Each fin of a helium blimp stands on two carbon tubes of 4 mm outside diameter, and this part joins one tube to the hull's 0.075 mm fabric skin. The tube leans 1.6 degrees from square to the skin, along the ship, and must pull out by hand when the hull is packed; the fin's lines hold it in during flight. The fin is 6 mm foam, its edge 2 mm off the skin, with a cut-out round the tube, 11 mm wide and reaching 17 mm from the skin; sideways load at the skin is at most 0.6 N, and 96 are needed a year.

The skin can't take a point load, so the holder spreads it over a 32 x 30 mm foot, 1.4 mm thick with 8 mm corners that don't dig in. That gives about 900 mm² of bond for 0.6 N. The skin is soft enough to lie against the flat foot.

A 9 mm socket rises to 16 mm from the skin, which leaves 1 mm on each side and above it in the fin's cut-out. It leans 1.6 degrees, so the tube enters straight. The bore is 14 mm deep over a 2 mm floor that keeps the tube's end off the skin.

PETG printed on the foot needs no tool and no support. A printed bore isn't accurate enough to fit the tube, so it is reamed to 4.1 mm, in which the tube slides; the fin's lines hold it in. A push fit of 3.97 mm is too tight: with PETG at 2 GPa, 0.03 mm of grip squeezes the tube with about 5.5 MPa, and over 14 mm of bore (176 mm²), at a friction of 0.2, it takes some 190 N to pull the tube out. A hand can't do that, and the pull could tear the foot off the skin. A 0.4 mm lead-in guides the tube.

The model, in build123d:

```python
"""Fin holder."""

import math
from build123d import *

STERN_ARCS = [(7100, 8), (6500, 17), (2400, 28), (750, 46)]
SPAR_D = 4
SPAR_PLAY = 0.1
SPAR_U = 68
HOLDER_L, HOLDER_W, HOLDER_T, SOCKET_D, SOCKET_H, SOCKET_FLOOR = 32, 30, 1.4, 9, 16, 2
LEAD_IN = 0.4
HIGH = (Align.CENTER, Align.CENTER, Align.MAX)


def holes(places, d, depth, lead_in=0):
    """Holes that run from each place along its -z."""
    with Locations(*places):
        Cylinder(d / 2, depth, align=HIGH, mode=Mode.SUBTRACT)
        if lead_in:
            Cone(d / 2, d / 2 + lead_in, lead_in, align=HIGH, mode=Mode.SUBTRACT)


STERN_R = STERN_ARCS[2][0]
HOLDER_LEAN = math.degrees(math.asin(SPAR_U / STERN_R))
SOCKET_MOUTH = Rot(0, -HOLDER_LEAN, 0) * Pos(0, 0, SOCKET_H)

with BuildPart() as holder:
    with BuildSketch():
        RectangleRounded(HOLDER_L, HOLDER_W, 8)
    extrude(amount=HOLDER_T)
    with Locations(SOCKET_MOUTH):
        Cylinder(SOCKET_D / 2, SOCKET_H - 0.5, align=HIGH)
    holes([SOCKET_MOUTH], SPAR_D + SPAR_PLAY, SOCKET_H - SOCKET_FLOOR, LEAD_IN)  # reamed; the tube slides, and the fin's lines hold it in

result = holder.part
```
